- Fills a 2 mm gap in a screwed stack that holds a quadcopter's propeller guard.
- Below it is the 14 mm round end of a polycarbonate strip, and above it the 12 mm round end of an aluminium guard. Both have 3.3 mm holes.
- An M3 screw passes through all three and clamps them with about 250 N. The clamping must not slacken with time, and the polycarbonate should see well under 14 MPa.
- It should not stand out past the guard's 12 mm end.
- 800 a year.

A plain ring does this, but it has to keep its thickness under load for years. A plastic one could creep and let the screw go slack, so it is aluminium 6061-T6.

The outside is 10 mm, which stays 1 mm inside the guard's end all round. Allowing for the 0.2 chamfers and the 3.3 hole, about 64 mm² bears on the polycarbonate, and 250 N gives 4 MPa.

It is drilled and parted from bright bar, whose surface serves as the outside. Then it is faced to 2 mm, the one size that matters, and tumbled.

The part in build123d (millimetres):

```python
"""Waist collar."""

from build123d import *

BUMPER_T = 2
M3_CLEAR = 3.3
COLLAR_D = 10
COLLAR_CHAMFER = 0.2
UP = (Align.CENTER, Align.CENTER, Align.MIN)


def at(points, z):
    return [(x, y, z) for x, y in points]


def bosses(points, z0, z1, d, mode=Mode.ADD):
    """Upright cylinders, on the part that is being built."""
    with Locations(*at(points, z0)):
        Cylinder(d / 2, z1 - z0, align=UP, mode=mode)


def holes(points, z0, z1, d):
    bosses(points, z0, z1, d, Mode.SUBTRACT)


with BuildPart() as collar:
    Cylinder(COLLAR_D / 2, BUMPER_T, align=UP)
    chamfer(collar.edges().filter_by(GeomType.CIRCLE), COLLAR_CHAMFER)
    holes([(0, 0)], 0, BUMPER_T, M3_CLEAR)

result = collar.part
```
